- Holds a 150 W servo motor inside a robot's elbow and leads its heat into the cast housing. Datum: motor axis, seen along the shaft's line; y left, z up.
- Motor: 40 square, pilot 30 x 2.5, two M4 clearance holes 46 apart on the diagonal; screws come from behind.
- Housing: M4 threads at (−13.7, 28.6) and (24.3, −5.4).
- Two milled pads beside them, which get heat paste: a strip 7 wide at y −17.7, from z −5 to 32, and a three-cornered one round (20, −10).
- The motor must shift 4 mm along a line at 62° to y, to tighten a belt that pulls with up to 150 N.
- The housing is earthed through the motor and this part.
- The motor goes in from behind with this part already on it, through an opening from y −22.2 to 30.8 and from z −22.9 to 40.6.
- 1,500 a year.

Heat decides the material. The motor sits in a closed housing, and 6061 aluminium conducts about three times as well as mild steel. The plate is left bare, since a coating would hinder both heat and earth.

It is a flat piece, so it is laser cut from 6 mm sheet. That thickness gives the motor's two M4 screws threads in the plate itself, with no nuts to reach, and a good section for the heat to cross.

The outline, about 51 x 57, covers most of the motor's face and of both pads, so heat has two short ways out. A hole of 30.4 clears the pilot. The two fixing holes are slots with 4 mm of travel at 62°. The motor slides along the belt's line while the plate stays flat on the pads, and 150 N is easily held by two M4 screws.

CAD program (CadQuery, mm):

```python
"""J4 motor plate. It covers most of the motor's face and of both pads.

The origin is on the motor's axis, and the motor's face lies on z = 0. The plate's x is the brief's y, and its y is the brief's z.
"""

import math
import cadquery as cq

J4_OFFSET = 20
CLEAR = {3: 3.4, 4: 4.5, 5: 5.5, 6: 6.6, 8: 9}


class Motor:
    """An AC servo motor. Its face lies on z = 0 and its shaft points up."""

    def __init__(self, pilot, bolts):
        self.pilot = pilot  # diameter, height
        self.bolts = bolts  # circle, count, thread


class Belt:
    """A round-tooth belt drive."""

    def __init__(self, pitch, driven, driver, teeth):
        self.pitch = pitch
        self.driven = driven
        self.driver = driver
        self.teeth = teeth

    def radius(self, count):
        return count * self.pitch / (2 * math.pi)

    @property
    def span(self):
        """Distance between the two shafts."""
        step, span = self.radius(self.driven) - self.radius(self.driver), self.teeth * self.pitch / 2
        for _ in range(20):
            a = math.asin(step / span)
            span = ((self.teeth - (self.driven + self.driver) / 2) * self.pitch / 2 - step * a) / math.cos(a)
        return span


MOTOR_150 = Motor((30, 2.5), (46, 2, 4))
J4_BELT = Belt(3, 40, 20, 54)
SLOT_PLAY = 4  # a motor plate slides this far to tighten its belt
MOTOR_PLATE_T = 6
J4_MOTOR_ANGLE = 28  # the motor lies below and to the right of the axis
J4_MOTOR_AT = (
    -J4_BELT.span * math.sin(math.radians(J4_MOTOR_ANGLE)),
    J4_OFFSET - J4_BELT.span * math.cos(math.radians(J4_MOTOR_ANGLE)),
)
J4_PLATE_AT = [(-30, 18), (8, -16)]


def belt_line(circles):
    """The closed line that runs round the circles."""
    runs = []
    for (ax, ay, ra), (bx, by, rb) in zip(circles, circles[1:] + circles[:1]):
        length = math.hypot(bx - ax, by - ay)
        out = math.atan2(by - ay, bx - ax) - math.acos((ra - rb) / length)
        u, v = math.cos(out), math.sin(out)
        runs.append(((ax + u * ra, ay + v * ra), (bx + u * rb, by + v * rb)))
    line = cq.Workplane("XY").moveTo(*runs[0][0])
    for (_, q), (following, _) in zip(runs, runs[1:] + runs[:1]):
        line = line.lineTo(*q).tangentArcPoint(following, relative=False)
    return line.close()


upper, lower = [(y - J4_MOTOR_AT[0], z - J4_MOTOR_AT[1]) for y, z in J4_PLATE_AT]
outline = belt_line([(*lower, 6), (21.5, 2, 5), (8, 8, 10), (*upper, 7), (-16, 16, 5), (-16, -16, 5), (16, -16.5, 5), (21.5, -16, 5)])

circle, count, thread = MOTOR_150.bolts
result = (
    outline
    .pushPoints([(0, 0)]).circle((MOTOR_150.pilot[0] + 0.4) / 2)
    .pushPoints([upper, lower]).slot2D(SLOT_PLAY + CLEAR[4], CLEAR[4], 90 - J4_MOTOR_ANGLE)
    .polarArray(circle / 2, 135, 360, count).circle(thread / 2)
    .extrude(MOTOR_PLATE_T)
)
```
